This is the box of a tool-free drawer at the back of a teaching robot. Pupils bolt a 90 x 60 x 30 mm computer into it with M3 screws on a 12 mm grid.

From the floor under the wheel axle, x forward, z up, in mm:
- It slides out rearward on two walls, 200.6 apart inside, tops at z 65.9, running from x −119 to −44. Walls at the same spacing, but with tops at z 71, carry on forward from x −47 to 24. A cross wall between them, x −49 to −46, has its top at z 62.
- Ribs above, at y ±103, end at z 68.8.
- A sprung leaf on each side, at y ±97.8, has its crest at x −57.5, z 69.1, and should hold the drawer shut.
- A circuit board above it (x −74 to −44, y ±52, underside z 70) has parts hanging down.
- A curved front panel, inside radius 161.5 at z 19 and leaning in 3 degrees, is welded over the open rear.

Keep 10 clear of the floor. Pupils pull it crookedly. 15,000 a year.

An open box with a grid of holes is a natural moulding, and ABS is tough and welds well to a panel of the same plastic. Walls and floor are 3 mm; the core forms the inside and its pins the 89 holes of 3.5 mm.

Flanges 2.4 thick, from z 66 to 68.4, ride on the walls with 0.5 under the ribs. Sideways, the box alone would be guided over only 63 mm, since its front corners are round. With friction of 0.4, a push 79 mm off centre would jam it just before it shuts. So two tongues, about 9 mm wide, run forward to x −10. They are straight as far as −18, which makes the guide 101 long when the drawer is nearly shut; there it jams only beyond 126. But the tongues lie above the tops of the rear walls. Flat ones would guide nothing once the drawer is 29 out and they have left the higher front walls: the box alone would be guided over 34, and a pull 42 off centre would jam it. So each tongue has a lip 2 thick along its outer edge, down to z 63, which runs between the rear walls too and clears the cross wall by 0.9. At 29 out the guide is 72 long, and jams only beyond 90. The lips end at x −14, short of the tongues' tips, so that they pass over the cross wall even when the drawer's rear is lifted.

A nub on each rim, 1.3 high at x −55, stands in front of the leaf's crest and lifts it 0.5 on the way out.

The front wall has to pass under the circuit board's hanging parts, so it is notched down to z 60 over the board's width. The floor lies at z 13.5 and slopes up toward the rear. At z 11, M3 pan heads or nuts under it, 2.4 high, would reach down to z 8.5 when the drawer rests on its walls, 1.5 too low. At z 13.5 there is 10.4 clear even under cap heads 3 high; the computer's top, 30 above the floor, lies at z 46.5, still well below the notch.

CAD program (build123d, mm):

```python
"""Bay tray. Open box with 3.5 mm holes on a 12 mm grid"""

from math import hypot, radians, tan
from build123d import *

DRAFT = 1
AXIS = [(0, 0)]
SIDES = (1, -1)  # left, right
BODY_R, LEAN = 164.5, 3  # the robot's rear wall: its outer radius at z 19, and the angle by which it leans in
FLOOR = 19
WALL = 3
TOP = 92
GRID = 12
GRID_HOLE = 3.5
BAY_FACE_T = 3
BAY_FRONT, BAY_HALF, BAY_Z, BAY_RAIL, BAY_RIM, BAY_FLAT_R = -50, 100, 13.5, 66, 68.4, 140
BAY_NUB_X = -55
BAY_NUB_H = 1.3
TONGUE_X = -10
TONGUE_W = 9
LIP_T, LIP_Z = 2, 63  # the tongues' lips run between the rear walls, and pass over the cross wall


def leaned(r, z):
    """Radius at height z of a leaning wall that has radius r at z 19."""
    return r - (z - FLOOR) * tan(radians(LEAN))


def rect(x0, x1, y0, y1, r=0):
    with BuildSketch() as s:
        with Locations(((x0 + x1) / 2, (y0 + y1) / 2)):
            RectangleRounded(abs(x1 - x0), abs(y1 - y0), r) if r else Rectangle(abs(x1 - x0), abs(y1 - y0))
    return s.sketch


def discs(d, centres=AXIS):
    with BuildSketch() as s:
        with Locations(*centres):
            Circle(d / 2)
    return s.sketch


def polygon(points, r=0):
    turn = sum(a[0] * b[1] - a[1] * b[0] for a, b in zip(points, [*points[1:], points[0]]))
    with BuildSketch() as s:
        Polygon(*(points if turn > 0 else points[::-1]), align=None)
        if r:
            fillet(s.vertices(), r)
    return s.sketch


def rise(sketch, z0, z1, taper=DRAFT, mode=Mode.ADD):
    """Extrudes the sketch from height z0 to z1, up or down, narrowing by the draft angle."""
    way = (0, 0, 1 if z1 > z0 else -1)
    solids = extrude(Pos(0, 0, z0) * sketch, amount=abs(z1 - z0), dir=way, mode=Mode.PRIVATE).solids()
    if taper:
        solids = [s.draft(s.faces() - s.faces().filter_by(Plane.XY), Plane((0, 0, z0), z_dir=way), taper) for s in solids]
    add(solids, mode=mode)


def sink(sketch, z0, z1, taper=0):
    """Cuts a hole or pocket from height z0 to z1."""
    rise(sketch, z0, z1, taper, Mode.SUBTRACT)


def spin(profile, centre=(0, 0), mode=Mode.ADD):
    """Revolves a profile of (radius, height) about the upright through centre."""
    sketch = polygon(profile) if isinstance(profile, list) else profile
    revolve(Pos(*centre) * (Plane.XZ * sketch), Axis((*centre, 0), (0, 0, 1)), mode=mode)


def body_cone(inset, z0, z1):
    """Profile of the leaning rear wall's outside, moved in by inset."""
    return [(0, z0), (leaned(BODY_R - inset, z0), z0), (leaned(BODY_R - inset, z1), z1), (0, z1)]


def tray_body(inset):
    """The tray's outside, or its inside, before the face trims the rear."""
    slope = (FLOOR + 0.2 - BAY_Z) / (BODY_R - BAY_FACE_T - BAY_FLAT_R)
    with BuildPart() as p:
        rise(rect(-260, BAY_FRONT - inset, inset - BAY_HALF, BAY_HALF - inset, 6 - inset), BAY_RIM, BAY_Z - 1)
        spin([(0, BAY_Z + inset), (BAY_FLAT_R, BAY_Z + inset), (BAY_FLAT_R + 100, BAY_Z + inset + 100 * slope), (BAY_FLAT_R + 100, BAY_RIM), (0, BAY_RIM)], mode=Mode.INTERSECT)
    return p.part


holes = [(-GRID * i, GRID * j) for i in range(5, 12) for j in range(-7, 8) if hypot(GRID * i, GRID * j) < BAY_FLAT_R - 4]
with BuildPart() as p:
    add(tray_body(0))
    rise(rect(-200, BAY_FRONT - 0.5, -BAY_HALF - 4, BAY_HALF + 4, 2), BAY_RAIL, BAY_RIM)
    for side in SIDES:
        outer, inner = BAY_HALF - 0.05, BAY_HALF - TONGUE_W
        tongue = [(BAY_FRONT - 6, outer), (TONGUE_X - 8, outer), (TONGUE_X, outer - 2.5), (TONGUE_X, inner + 2), (BAY_FRONT - 6, inner - 2)]
        rise(polygon([(x, side * y) for x, y in tongue]), BAY_RAIL, BAY_RIM)
        edge = [(BAY_FRONT - 6, outer), (TONGUE_X - 8, outer), (TONGUE_X - 4, outer - 2.5)]
        lip = edge + [(x, y - LIP_T) for x, y in edge[::-1]]
        rise(polygon([(x, side * y) for x, y in lip]), BAY_RAIL, LIP_Z)
    add(tray_body(WALL), mode=Mode.SUBTRACT)
    spin(body_cone(BAY_FACE_T, 0, TOP), mode=Mode.INTERSECT)
    sink(rect(BAY_FRONT - 10, BAY_FRONT + 5, -58, 58), BAY_RIM, 60, 20)
    for side in SIDES:
        rise(rect(BAY_NUB_X - 2.5, BAY_NUB_X + 2.5, side * (BAY_HALF - WALL), side * (BAY_HALF + 1.6)), BAY_RIM, BAY_RIM + BAY_NUB_H, 52)
    sink(discs(GRID_HOLE, holes), BAY_Z, BAY_Z + WALL)

result = p.part
```
